One sliding part moves all six legs of a toy bee, driven by an eccentric on the wheel axle. Heights are from the tops of the ribs that it slides on; lengths run back from the front post.

- Three upright posts, 3.4 mm in diameter, stand at 0, 9.25 and 18.5 mm. A leg carrier turns on each.
- Between ribs and carriers there is 1.2 mm of height.
- Each carrier is a plate from 1.85 to 3.15 mm up. On either side of the post it has a slot 1.5 mm wide, usable from 5 to 9 mm out.
- The middle and rear carriers must swing 8° each way and the front one 4 to 5°. The middle one moves against the others.
- The eccentric is 4.6 mm across and 2.6 mm wide with 0.7 mm throw. Its shaft lies crosswise at 31 mm, 3.15 mm below the ribs' tops.
- The way to it is an opening 2.7 mm wide and 1.5 mm high.
- Load: about 2 N when a child holds a foot, five strokes a second.
- 100,000 a year; greased, no upkeep.

With a 0.7 mm throw, the pins' distance from the posts sets the swing. At 5 mm it is atan(0.7 / 5) = 8°, at 9 mm 4.4°. So the front pin sits at 9 mm and the other two at 5 mm, with the middle one on the opposite side to reverse its carrier.

The body is a plate 1.1 mm thick, which leaves 0.1 mm in the height given. Slots 3.6 mm wide run on the posts and guide it, so it needs no rails. They allow 1 mm each way, and the link moves 0.7.

A tail 1.9 mm wide passes the opening and ends in a fork that reaches down over the eccentric with 0.1 mm of play. The fork takes only the fore-and-aft motion and lets the eccentric rise and fall. Its load acts up to 4.5 mm below the tail's mid-height: 2 × 4.5 / 0.38 mm³ is about 24 MPa. PA6 stands that and slides well.

Fork, plate and 1.4 mm pins come out of one injection mould, parted within the plate's thickness.

CAD program (FreeCAD, mm):

```python
"""Link. x runs back and z up; the front post stands at x = 23, and the ribs' tops lie at z = 12.65."""

import FreeCAD as App
import Part
from FreeCAD import Vector

LEAD_IN = 0.3  # the chamfer on posts and pegs, and at the mouths of bores and slots
POST_X = (23, 32.25, 41.5)
POST_D = 3.3
ARMS = (-9, 5, -5)  # y of the link's pin at each carrier: the middle one swings against the others, the front one less, to clear it
PLAY, SLIDE_PLAY = 0.1, 0.2  # in the linkage's bores, slots and fork; and where the link slides
LEG_Z = 15.15
BAR_T = 1.3
LINK_Z, LINK_T, LINK_PIN_D = 12.7, 1.1, 1.4
WHEEL_D = 19
AXLE = (54, WHEEL_D / 2)
THROW = 0.7
CAM_D = 4.6


def peg(d, start, end):
    """A round bar with a lead-in at its end, where it is d across."""
    way = end - start
    r, length = d / 2, way.Length
    shank = Part.makeCylinder(r, length - LEAD_IN, start, way)
    tip = Part.makeCone(r, r - LEAD_IN, LEAD_IN, start + way * ((length - LEAD_IN) / length), way)
    return shank.fuse(tip)


def across(points, y0, y1):
    """An outline of (x, z) points, extruded along y."""
    outline = [Vector(x, y0, z) for x, z in points]
    return Part.Face(Part.makePolygon(outline + outline[:1])).extrude(Vector(0, y1 - y0, 0))


def slot(x0, y0, x1, y1, width):
    """A round-ended bar between two centres, as thick as the link."""
    a, b = Vector(x0, y0, LINK_Z), Vector(x1, y1, LINK_Z)
    along = (b - a) * (width / 2 / (b - a).Length)
    side = Vector(-along.y, along.x, 0)
    wire = Part.Wire([
        Part.Arc(a + side, a - along, a - side).toShape(),
        Part.LineSegment(a - side, b - side).toShape(),
        Part.Arc(b - side, b + along, b + side).toShape(),
        Part.LineSegment(b + side, a + side).toShape(),
    ])
    return Part.Face(wire).extrude(Vector(0, 0, LINK_T))


gap, prong = (CAM_D + PLAY) / 2, 1.1
reach = (POST_X[2] - POST_X[0] + 2 * THROW + 0.4) / 2
link = slot(POST_X[1] - reach, 0, POST_X[1] + reach, 0, POST_D + 2.5)
tail = Part.makeBox(AXLE[0] + gap + prong - POST_X[2], 1.9, LINK_T, Vector(POST_X[2], -0.95, LINK_Z))
arms = [slot(x, 0, x, arm, 2.6) for x, arm in zip(POST_X, ARMS)]
link = link.multiFuse([tail] + arms)

slot_w = POST_D + 0.1 + SLIDE_PLAY
for x in POST_X:
    link = link.cut(slot(x - THROW - 0.2, 0, x + THROW + 0.2, 0, slot_w))
link = link.removeSplitter()

# the slots' mouths, on the underside
mouths = [
    e for e in link.Edges
    if all(abs(v.Z - LINK_Z) < 1e-4 and abs(abs(v.Y) - slot_w / 2) < 1e-4 for v in e.Vertexes)
]
link = link.makeChamfer(LEAD_IN, mouths)

parts = [
    peg(LINK_PIN_D, Vector(x, arm, LINK_Z + LINK_T), Vector(x, arm, LEG_Z + BAR_T / 2 + LEAD_IN))
    for x, arm in zip(POST_X, ARMS)
]
for way in (-1, 1):  # the fork over the eccentric
    parts.append(across([(AXLE[0] + way * dx, z) for dx, z in (
        (gap, LINK_Z + 0.5),
        (gap + prong, LINK_Z + 0.5),
        (gap + prong - 0.2, AXLE[1] - 1.7),
        (gap + 0.25, AXLE[1] - 1.7),
        (gap, AXLE[1] - 1.1),
    )], -0.95, 0.95))

result = link.multiFuse(parts).removeSplitter()
Part.show(result)
```
